- Outer half of a toy robot's right thigh, swinging 15° each way between hip and knee.
- Datum: hip axis in the joint plane with the inner half; u back, v up, w outward (−Z), mm.
- Inner half: 4.75 sockets at (−5, −24), floor w = 0, and at the knee (0, −49), floor w = −9.5; rims 0.8 outward.
- Hip: 4 mm shaft to w = 7.5. A clip, 7 x 0.6, sits at w = 5.3 and slides up 5 mm into its groove.
- Knee: shin block w ±8.6, bored 4.9 inside and 5.2 outside. The shin's shoulders lie 3.3 below the axis.
- Link, 7 wide, on a shaft at (11, −10) that ends at w = 4; it must stay on. The shaft is fixed to the trunk, so in the thigh it moves 15° each way round the hip.
- Trim glued on over the clip, 20 x 34: back curved R30, leaning 12.8°, w = 8.1 at hip height, further out below. Pegs 2.6 at (1.5, −13) and (1.5, −21).
- Worst knee load 120 N; 100,000 a year.

This half carries the knee's pin, so strength there comes first. In moulded ABS the pin can be part of the shell: a post 4.6 mm thick at its tip and 5.0 at its root passes through the shin block into the inner half's socket. Held at both ends, it sees about 120 × 17.5/8/10.6 = 25 MPa. A screw in its end keeps the two halves together.

A shoulder leaves the block 0.15 mm of side play, and a round cheek of 8 mm radius covers the joint. The body ends 3.3 mm above the knee axis, which still leaves about 2 mm to the shin at 15°.

The hip hole is 4.2 mm. Outside it, a recess 7.6 mm wide extends downward, so the clip can enter low and slide up. A rib at w = 4.5 stops the link from leaving its shaft. A curved bed with two peg holes takes the trim, which hides the recess.

The part in build123d (millimetres):

```python
"""Right thigh outer."""

import math
from functools import cache
from build123d import *

WALL = 1.8
DRAFT = 1
PIN_DRAFT = 0.6
SHUT_DRAFT = 3  # on the edges of windows, along which core and cavity shut on each other
SLIP = 0.15
LEAD = 0.4
FAR = 60  # past any moulding
SCREW_L = 8
PILOT_D = 1.8
BOSS_D = 4.6
TUBE_D = 7.2
SPIGOT_H = 0.8
THIGH_L = 49
LINK_OFFSET = (11, -10)
LINK_SECTION = (5, 7)
SHAFT_D = 4
RETAINER_D = 7
RETAINER_W = 5.2
RETAINER_WAY = 5
THIGH_ROWS = [(-50, -13.5, 17.2, -16.7, 15.6, 0.95, 0.95), (-36, -14, 17.8, -16.5, 15.2, 0.95, 0.92), (-22, -14.5, 18.1, -15.8, 13.2, 0.92, 0.85),
              (-10, -14.5, 17.9, -14.6, 10.8, 0.88, 0.78), (0, -13.5, 16.5, -13.4, 8.4, 0.8, 0.72),
              (6, -11, 14, -11.3, 6, 0.72, 0.66), (10, -6.5, 9.5, -7.5, 3.8, 0.62, 0.6), (11.8, -1.5, 4.5, -2.8, 2.4, 0.58, 0.58)]
KNEE_R, KNEE_GAP, KNEE_BLOCK_R, KNEE_BLOCK_HALF = 8, 3.3, 10.5, 8.6
TRIM = [(5.8, 6, 1.8), (6.7, 0, 6), (5.5, -15.5, 8), (10, -23.5, 2.5), (8.5, -28.5, 2), (0, -25.5, 5)]  # the half outline
TRIM_AT = (1.5, 8.1)
TRIM_LEAN = 12.8
TRIM_CURVE_R = 30
TRIM_PEG_D, TRIM_PEGS_V = 2.6, (-13, -21)
THIGH_SCREW = (-5, -24)


def tan(degrees):
    return math.tan(math.radians(degrees))


def both(half):
    """An outline's right half, followed by its mirror image."""
    return [*half, *[(-p[0], *p[1:]) for p in half[::-1] if p[0]]]


def rect(u0, u1, v0, v1, r=0):
    return [(u0, v0, r), (u1, v0, r), (u1, v1, r), (u0, v1, r)]


def outline(corners, w=0, inset=0):
    """A closed outline through corners (u, v) or (u, v, radius) at height w, drawn in by inset."""
    points = [Vector(c[0], c[1], w) for c in corners]
    turn = math.copysign(1, sum(a.cross(b).Z for a, b in zip(points, points[1:] + points[:1])))
    ends = []
    for k, corner in enumerate(corners):
        a, b = (points[k] - points[k - 1]).normalized(), (points[(k + 1) % len(points)] - points[k]).normalized()
        p = points[k] + Vector(-a.Y - b.Y, a.X + b.X) * (turn * inset / (1 + a.dot(b)))
        if len(corner) > 2 and corner[2]:
            r, half = max(corner[2] - inset * math.copysign(1, turn * a.cross(b).Z), 0.2), math.acos(a.dot(b)) / 2
            ends.append((p - a * r * math.tan(half), p + (b - a).normalized() * r * (1 / math.cos(half) - 1), p + b * r * math.tan(half)))
        else:
            ends.append((p,))
    edges = []
    for here, there in zip(ends, ends[1:] + ends[:1]):
        edges += [Edge.make_three_point_arc(*here)] if len(here) == 3 else []
        edges.append(Edge.make_line(here[-1], there[0]))
    return Wire(edges)


def stack(corners, *levels):
    """The outline lofted through levels (w, inset)."""
    return Solid.make_loft([outline(corners, w, inset) for w, inset in levels], ruled=True)


def prism(corners, w0, w1, inset=0, draft=DRAFT):
    """The outline at w0, narrowing toward w1 by the draft; a negative draft widens it."""
    return stack(corners, (w0, inset), (w1, inset + abs(w1 - w0) * tan(draft)))


def slab(corners, half, inset=0, draft=DRAFT):
    """The outline on the parting plane, drafted to both sides."""
    lean = inset + half * tan(draft)
    return stack(corners, (-half, lean), (0, inset), (half, lean))


def rim_window(corners, half, inset=0):
    """A window in the rims of two halves. Its edges lean enough for the steel that forms it to shut on the cavity."""
    return slab(corners, half, inset, SHUT_DRAFT)


def turned(profile, u=0, v=0):
    """A profile (radius, w) revolved about the pull, standing at u, v."""
    return Pos(u, v) * Solid.revolve(Face(Wire.make_polygon([(r, 0, w) for r, w in profile])), 360, Axis.Z)


def peg(at, d, w0, w1, draft=PIN_DRAFT):
    """Diameter d at w0, narrowing toward w1 by the draft; a negative draft widens it."""
    return turned([(0, w0), (d / 2, w0), (d / 2 - abs(w1 - w0) * tan(draft), w1), (0, w1)], *at)


def lead_in(at, d, w, way, size=LEAD):
    """The chamfer of a hole of diameter d that opens at w and runs toward way."""
    return turned([(0, w - way * 0.05), (d / 2 + size + 0.05, w - way * 0.05), (d / 2 - 0.2, w + way * (size + 0.2)), (0, w + way * (size + 0.2))], *at)


def lying(profile, at=(0, 0), angle=0):
    """A profile (radius, length) revolved about a line in the parting plane; a pointed end keeps a small land."""
    first, *middle, last = profile
    lands = [[(0.8, end[1])] if end[1] != near[1] else [] for end, near in ((first, middle[0]), (last, middle[-1]))]
    corners = [(s, r, 0) for r, s in (first, *lands[0], *middle, *lands[1], last)]
    return Pos(*at) * Rot(0, 0, angle) * Solid.revolve(Face(Wire.make_polygon(corners)), 360, Axis.X)


def beyond(side, w=0):
    """All that lies past the parting plane, seen from the half on that side."""
    return Solid.make_box(800, 800, 2 * FAR, Plane((-400, -400, w - 2 * FAR * (side > 0))))


def blended(rows, count):
    """Rows at even steps, on curves that pass through the given ones and never overshoot them."""
    steps = [math.hypot(b[0] - a[0], max(abs(q - p) for p, q in zip(a[1:5], b[1:5]))) for a, b in zip(rows, rows[1:])]
    rates = [[(q - p) / h for p, q in zip(a, b)] for a, b, h in zip(rows, rows[1:], steps)]
    slopes = [rates[0], *([2 * p * q / (p + q) if p * q > 0 else 0 for p, q in zip(a, b)] for a, b in zip(rates, rates[1:])), rates[-1]]
    out = []
    for i in range(count):
        s, k = i * sum(steps) / (count - 1), 0
        while k < len(steps) - 1 and s > steps[k]:
            s, k = s - steps[k], k + 1
        t, h = s / steps[k], steps[k]
        out.append([(1 + 2 * t) * (1 - t) ** 2 * a + t * (1 - t) ** 2 * h * p + t * t * (3 - 2 * t) * b + t * t * (t - 1) * h * q
                    for a, b, p, q in zip(rows[k], rows[k + 1], slopes[k], slopes[k + 1])])
    return out


def inside_of(rows, wall, count, open_start):
    """Even rows of the surface that lies wall under that of the given rows (over it, if wall is negative)."""
    fine, out = blended(rows, 500), []
    first, last = rows[0][0] + (-0.5 * abs(wall) if open_start else wall), rows[-1][0] - wall
    low, high = (max, min) if wall > 0 else (min, max)
    for row in blended(rows, 24) if wall else ():
        v = first + (last - first) * (row[0] - rows[0][0]) / (rows[-1][0] - rows[0][0])
        near = [(r, math.copysign(math.sqrt(max(wall**2 - (r[0] - v) ** 2, 0)), wall)) for r in fine if abs(r[0] - v) <= abs(wall) + 1e-6]
        out.append([v, *(low(r[i] + d for r, d in near) if i % 2 else high(r[i] - d for r, d in near) for i in range(1, 5)), *row[5:]])
    return blended(out or rows, count)


def section(v, u0, u1, w0, w1, full0, full1, mid, lean, back):
    """The outline across a body at v: a fullness of 0.55 gives an ellipse, 1 nearly a square. Both halves lean in from mid."""
    edges = []
    for high, full in ((w1 - mid, full1), (w0 - mid, full0)):
        reach = (u1 - u0) / 2 - lean * abs(high)
        points = [Vector(u1, v, mid), Vector((u0 + u1) / 2, v, mid + high), Vector(u0, v, mid)]
        ways = [Vector(-lean * abs(high), 0, high) * (3 * full * back), Vector(-3 * full * reach, 0, 0), Vector(-lean * abs(high), 0, -high) * (3 * full)]
        edges.append(Edge.make_spline(points, ways, parameters=[0, 1, 2], scale=False))
    return Wire(edges)


def body(rows, wall=0, count=14, back=1):
    """A smooth solid along v through rows (v, u0, u1, w0, w1, fullness below and above), drafted from the parting plane."""
    rows = [(r[0], -r[1], *r[1:]) if len(r) == 6 else r for r in rows]
    return Solid.make_loft([section(*r, 0, tan(1.5 * DRAFT), back) for r in inside_of(rows, wall, count, False)])


def common(a, b):
    solids = (a & b).solids()
    return solids[0] if len(solids) == 1 else Compound(solids)


def half_shell(form, room, side, fittings=()):
    """The half of a hollow body on that side, with its bosses and ribs left standing in the room."""
    void = room.fuse(beyond(side))
    return form.cut(void.cut(*fittings) if fittings else void)


def boss(at, meet, way=1):
    return peg(at, BOSS_D, meet, meet + way * 40, -PIN_DRAFT)


def pilot(at, meet, depth=SCREW_L - 0.5, way=1, d=PILOT_D):
    """The hole that a tapping screw cuts its thread in, with its lead-in."""
    r = d / 2
    return turned([(0, meet - way * 0.2), (r + 0.4, meet - way * 0.2), (r, meet + way * 0.3), (r - depth * tan(PIN_DRAFT), meet + way * depth), (0, meet + way * depth)], *at)


def pivot_meet(half):
    """Where the boss of a pivot post ends, if the link that turns on it is twice half wide."""
    return -half - 0.1 - SPIGOT_H


@cache
def thigh_skin(wall=0):
    return body(THIGH_ROWS, wall, 16)


KNEE = (0, -THIGH_L)
KNEE_MEET = pivot_meet(KNEE_BLOCK_HALF)


def thigh_profile(wall=0):
    return slab(rect(-30, 30, KNEE[1] + KNEE_GAP, 30), 25, wall, PIN_DRAFT)


def cheek_w(side):
    return THIGH_ROWS[0][4] + 0.6 if side > 0 else THIGH_ROWS[0][3] - 0.6


def thigh_form(side):
    w0, w1 = side * (KNEE_BLOCK_HALF + 0.25), cheek_w(side)
    cheek = turned([(0, w0), (KNEE_R, w0), (KNEE_R - 0.1, w1 - side * 0.8), (KNEE_R - 0.9, w1), (0, w1)], *KNEE)
    return common(thigh_skin(), thigh_profile()).fuse(cheek)


def thigh_room(side, wall=WALL):
    return common(thigh_skin(wall), thigh_profile(wall)).fuse(peg(KNEE, 2 * (KNEE_R - wall), 0, cheek_w(side) - side * (wall + 0.4), DRAFT))


def thigh_notches():
    """Open below for the knee block, and behind hip and knee for the link."""
    half, bottom = LINK_SECTION[1] / 2 + 0.8, KNEE[1] + KNEE_GAP
    return [rim_window(rect(-KNEE_BLOCK_R - 0.9, 14, KNEE[1] - 10, bottom + 3), KNEE_BLOCK_HALF + 0.25), rim_window(rect(12, 22, bottom - 2, bottom + 9), half, -0.1),
            rim_window(rect(12, 22, -16, -1.5), half, -0.1)]


def trim_place():
    return Pos(TRIM_AT[0], 0, TRIM_AT[1]) * Rot(-TRIM_LEAN, 0, 0)


def under_trim(lift=0):
    """The round bed that the trim lies on."""
    return trim_place() * Pos(0, 0, lift - TRIM_CURVE_R) * lying([(0, -70), (TRIM_CURVE_R, -70), (TRIM_CURVE_R, 50), (0, 50)], angle=90)


def retainer_recess(wall=0):
    """Under the trim: room for the hip shaft's clip, and to push it up into its groove."""
    r = RETAINER_D / 2 + 0.3
    return prism(rect(-r, r, -RETAINER_WAY - r, r, r - 0.2), RETAINER_W - wall, 20, -wall, -DRAFT)


def thigh_outer_openings():
    return [retainer_recess(), peg(KNEE, 3.8, KNEE_BLOCK_HALF + WALL, 20, -DRAFT)]


def knee_dish(side):
    w = cheek_w(side)
    return turned([(3.6, w + side), (5.8, w + side), (5.4, w - side * 0.5), (4, w - side * 0.5)], *KNEE)


def make_left_thigh_outer():
    with BuildPart() as thigh:
        knee_seat = peg(KNEE, TUBE_D, KNEE_BLOCK_HALF + 0.15, 20, -DRAFT)
        along_swing = Pos(*LINK_OFFSET) * Rot(0, 0, math.degrees(math.atan2(LINK_OFFSET[1], LINK_OFFSET[0])))
        keeper = along_swing * prism(rect(-0.9, 0.5, -5.5, 9), LINK_SECTION[1] / 2 + 1, 20, 0, -PIN_DRAFT)  # keeps the link's eye on its shaft
        fittings = [peg((0, 0), SHAFT_D + 3.2, 0, 20, -DRAFT), retainer_recess(1.5), boss(THIGH_SCREW, 0), knee_seat, keeper]
        add(half_shell(thigh_form(1), thigh_room(1), 1, fittings))
        add(thigh_notches(), mode=Mode.SUBTRACT)
        add([peg(KNEE, BOSS_D, KNEE_MEET, KNEE_BLOCK_HALF + 0.5, -PIN_DRAFT), peg(KNEE, TUBE_D - 0.4, KNEE_BLOCK_HALF + 0.15, KNEE_BLOCK_HALF + 1, 0)])
        add([*thigh_outer_openings(), peg((0, 0), SHAFT_D + 0.2, -1, 10, 0), pilot(THIGH_SCREW, 0, 9), pilot(KNEE, KNEE_MEET, 16), knee_dish(1)], mode=Mode.SUBTRACT)
        add(lead_in((0, 0), SHAFT_D + 0.2, 0, 1), mode=Mode.SUBTRACT)
        bed = [(TRIM_AT[0] + u, v * math.cos(math.radians(TRIM_LEAN)), r) for u, v, r in both(TRIM)]
        add([prism(bed, 4, 20, -0.7, -PIN_DRAFT).cut(under_trim()), *[peg((TRIM_AT[0], v), TRIM_PEG_D + SLIP, 5, 20, 0) for v in TRIM_PEGS_V]], mode=Mode.SUBTRACT)
    return thigh.part


result = mirror(make_left_thigh_outer(), Plane.XY)
```
